This wheel rolls a 2.45 kg robot over smooth floors and, laid flat in flight, guards the propeller in front of it. From its middle plane, outboard positive, it turns on two 35 × 44 × 5 mm bearings held between -6 and +6 mm. A 20-tooth pinion of module 1.25 and 20° pressure angle drives it from inside, 104.4 mm from its centre, with teeth from -6 to 0 mm. The propeller is 228 mm across, with its blade tips at about +21 mm. In flight the next wheel's centre is 291 mm away, and the fixed leg starts at -11 mm. As the leg folds, the end of the robot's arm swings to -3.9 mm, 81 mm from the wheel's centre. The rim takes up to 12 N from the floor, and the drive gives 0.21 N m working and 0.8 N m stalled. Production is eight a year.

The pinion's distance fixes the inner gear at 187 teeth. With a rim behind them the wheel becomes 250 mm across. That reaches 11 mm beyond the blade tips and leaves 41 mm to the next wheel. The blades turn 14 mm in front of the rim, so it fends off a wall but doesn't keep fingers out: people must stay clear while the propellers turn.

Eight a year don't pay for a mould, and a hollow rim with inner teeth is awkward to cut. Powder-printed PA12 makes both in one piece without supports. The rim is 9.4 mm deep and 14 mm wide, a closed box with 1.4 mm walls, solid at the spokes. Twelve slots let the powder out. I estimate that it moves 0.9 mm at the pinion under load, in a mesh 2.5 mm deep; a test must confirm it.

Three spokes, 6 mm wide, taper from 12 mm thick at the hub to 5 mm at radius 88. The pinion's teeth begin at 90.6 and pass 2 mm behind them. The end of the arm stays about 5 mm behind them.

Printed bores are too rough for bearings, so both seats are bored to 43.9 mm, with a 2 mm rib between them. Printed at that size they would leave nothing to bore, so the model has them at 43 mm, for 0.45 mm of stock a side. Their lead-ins are deeper by as much, and 0.5 mm of them remains after boring.

The model, in CadQuery:

```python
"""Wheel. Three-spoke wheel; in flight its rim lies 14 below the blade tips and 11 beyond them. It is sintered in one piece"""

import math
import cadquery as cq

LEAD_IN = 0.5
WHEEL_D, RIM_W, RIM_ROUND = 250, 14, 2
HUB_D, SPOKES, SPOKE_W, SPOKE_FILLET = 56, 3, 6, 3
SPOKE_ROOT_H, SPOKE_TIP_H, SPOKE_KNEE_R = 12, 5, 88
RIM_WALL, RIM_NODE, POWDER_SLOTS, POWDER_SLOT_L = 1.4, 6, 4, 8  # RIM_NODE in degrees; slots in each arc
MODULE = 1.25
PRESSURE = 20
RING_TEETH = 187
RING_W = 8
RING_DEDENDUM = 1.9
RING_BACKLASH = 0.4
SEAT_D, SEAT_STOCK = 43.9, 0.45  # bored size, and the stock a side that the print leaves for it
RIB_W, RIB_BORE = 2, 42  # between the two bearings


def polar(r, degrees):
    return r * math.cos(math.radians(degrees)), r * math.sin(math.radians(degrees))


def half_tooth(teeth, r, thinning):
    """Half the angle that an involute tooth takes up at radius r, in degrees."""
    pitch_r, alpha = MODULE * teeth / 2, math.radians(PRESSURE)
    beta = math.acos(min(pitch_r * math.cos(alpha) / r, 1))
    return math.degrees((math.pi * MODULE / 2 - thinning) / 2 / pitch_r + math.tan(alpha) - alpha - math.tan(beta) + beta)


def gear_outline(teeth, root_r, tip_r, thinning):
    """The corners of a very large involute gear with a tooth on +x. Its flanks are straight"""
    points = []
    for i in range(teeth):
        for r, side in ((root_r, -1), (tip_r, -1), (tip_r, 1), (root_r, 1)):
            points.append(polar(r, 360 * i / teeth + side * half_tooth(teeth, r, thinning)))
    return points


rim_r, face, pitch_r = WHEEL_D / 2, RIM_W / 2, MODULE * RING_TEETH / 2
tip_r, root_r, arc = pitch_r - MODULE, pitch_r + RING_DEDENDUM, 360 / SPOKES - RIM_NODE
inboard = cq.Plane(origin=(0, 0, -face))

hub = cq.Workplane(inboard).circle(HUB_D / 2).extrude(RIM_W)
spokes = (
    cq.Workplane(inboard)
    .polarArray((tip_r + HUB_D / 2) / 2, 180, 360, SPOKES)
    .rect(tip_r - HUB_D / 2 + 1, SPOKE_W)
    .extrude(RIM_W)
)
wheel = (
    cq.Workplane(inboard)
    .circle(tip_r + 1)
    .circle(tip_r)
    .extrude(RIM_W)
    .union(spokes)
    .union(hub)
    .edges("|Z")
    .filter(lambda e: abs(e.Center().y) > 1)
    .fillet(SPOKE_FILLET)
)

# The spokes thin toward the rim, where the pinion passes behind them.
thinning = (
    cq.Workplane("XZ")
    .polyline([
        (HUB_D / 2, -face),
        (rim_r, -face),
        (rim_r, face - SPOKE_TIP_H),
        (SPOKE_KNEE_R, face - SPOKE_TIP_H),
        (HUB_D / 2, face - SPOKE_ROOT_H),
    ])
    .close()
    .revolve(360, (0, 0, 0), (0, 1, 0))
)
rim = (
    cq.Workplane(inboard)
    .circle(rim_r)
    .circle(tip_r)
    .extrude(RIM_W)
    .edges(cq.selectors.RadiusNthSelector(-1))
    .fillet(RIM_ROUND)
)
wheel = wheel.cut(thinning).union(rim)

# Between the spokes the rim is hollow; slots in its inboard face let the powder out
inside, outside, step, side = root_r + RIM_WALL, rim_r - RIM_WALL, RING_W - face + RIM_WALL, face - RIM_WALL
hollow = (
    cq.Workplane("XZ")
    .polyline([
        (inside, -side),
        (outside, -side),
        (outside, side),
        (tip_r + RIM_WALL, side),
        (tip_r + RIM_WALL, step),
        (inside, step),
    ])
    .close()
    .revolve(arc, (0, 0, 0), (0, 1, 0))
)
for start in (180 + RIM_NODE / 2 + 360 * i / SPOKES for i in range(SPOKES)):
    slots = (
        cq.Workplane(inboard)
        .polarArray(inside + RIM_WALL + 0.1, start + RIM_NODE / 2, arc - RIM_NODE, POWDER_SLOTS)
        .slot2D(POWDER_SLOT_L, 2 * RIM_WALL, 90)
        .extrude(RIM_WALL)
    )
    wheel = wheel.cut(hollow.rotate((0, 0, 0), (0, 0, 1), start)).cut(slots)

# Two seats for 6707 bearings, with a rib between them. They are printed under size, with lead-ins that outlast the boring.
print_r = SEAT_D / 2 - SEAT_STOCK
seat = [(RIB_BORE / 2, RIB_W / 2), (print_r, RIB_W / 2), (print_r, face - LEAD_IN - SEAT_STOCK), (SEAT_D / 2 + LEAD_IN, face), (0, face)]
seats = (
    cq.Workplane("XZ")
    .polyline([(r, -z) for r, z in reversed(seat)] + seat)
    .close()
    .revolve(360, (0, 0, 0), (0, 1, 0))
)
wheel = wheel.cut(seats)

# Inner teeth on the inboard side of the rim
teeth = (
    cq.Workplane(inboard)
    .polyline(gear_outline(RING_TEETH, tip_r - 0.2, root_r, -RING_BACKLASH))
    .close()
    .moveTo(0, 0)
    .circle(tip_r - 1)
    .extrude(RING_W)
)
result = wheel.cut(teeth)
```
